A small link swings on the end of a steel crank in a drone's landing gear. Its screw has to be fully tight, yet the link must stay free. This part makes that possible.

- The link is anodised aluminium 6061-T6, 3 mm thick, with a reamed 7 mm eye.
- The screw is M5 with a 9.5 mm head, and goes into a flat 8 mm boss on the crank.
- The link passes 1,500 N in a hard landing, and swings slowly at each take-off and landing.
- No grease, outdoor air.
- 6,000 a year.

If the screw clamps a sleeve that is a little longer than the link is thick, the sleeve takes the clamping and the link turns on it. So the bush is 3.2 mm long, which leaves 0.1 mm on each side of the link. Outside it is 6.95 mm, a running fit in the 7 mm eye; the 5.1 mm bore passes the screw. The screw's head and the crank's boss are both wider than the eye, so the link can't slip off.

A landing presses 1,500 / (7 × 3) = 71 MPa on the bush, which is harmless to steel, and to the link's aluminium, which yields at about 275 MPa. Stainless 303 needs no coating that would wear off, and it turns well: the bush is turned, drilled and parted off the bar in one go. A 0.1 mm chamfer at one end helps it into the eye.

The fillet under an M5 head is up to 5.7 mm across. It would land on the edge of a plain 5.1 mm bore, and the head couldn't seat flat. So the bore has a 0.3 mm chamfer, which opens it to 5.7 mm, at the end that has the outer one, and that end goes under the head.

The head then bears on a ring from 5.7 to 6.75 mm, which is 10.3 mm². An M5's usual 5.5 N m clamps with about 5,500 N, or 530 MPa, and would crush it: even cold-drawn 303 yields at about 400 MPa. So the bar is cold-drawn, and the screw is set at 2.5 N m with medium thread lock, which gives about 2,500 N, or 240 MPa. That keeps the bush seated: a landing pulls 1.6 mm off the boss and pries at the clamp with only 1,500 × 1.6 / 3.5 = 690 N.

It doesn't keep the bush from sliding. At a friction of 0.15 the clamp holds 0.15 × 2,500 = 375 N sideways, and a hard landing pulls with 1,500 N. The bush then shifts by about 0.1 mm, until its bore rests on the screw. The screw can bear that: at worst 1,500 × 1.6 = 2,400 N mm bends it, which is 270 MPa in its thread. With the clamp's 180 MPa that makes 450 MPa, and even a class 8.8 screw yields at 640 MPa.

The part in FreeCAD (millimetres):

```python
"""Link bush, from cold-drawn 303 bar."""

import FreeCAD as App
import Part
from FreeCAD import Vector

FIT = 0.05  # the bush's clearance in the link's eye, on the diameter


class Bush:
    def __init__(self, d, bore, length):
        self.d = d
        self.bore = bore
        self.length = length


HEAD_ROOM = 0.3  # the bore's chamfer, which clears the fillet under the screw's head
LINK_PIN = 5
LINK_T = 3
LINK_EYE = 7
LINK_PLAY = 0.1
LINK_BUSH = Bush(LINK_EYE - FIT, LINK_PIN + 0.1, LINK_T + 2 * LINK_PLAY)


def turned(points):
    """An outline of (radius, z) revolved about z."""
    corners = [Vector(x, 0, z) for x, z in points]
    outline = Part.Face(Part.makePolygon(corners + corners[:1]))
    return outline.revolve(Vector(0, 0, 0), Vector(0, 0, 1), 360)


size = LINK_BUSH

r, bore, top = size.d / 2, size.bore / 2, size.length  # the top lies under the screw's head
piece = turned([(bore, 0), (r, 0), (r, top - 0.1), (r - 0.1, top), (bore + HEAD_ROOM, top), (bore, top - HEAD_ROOM)])

result = piece
Part.show(result)
```
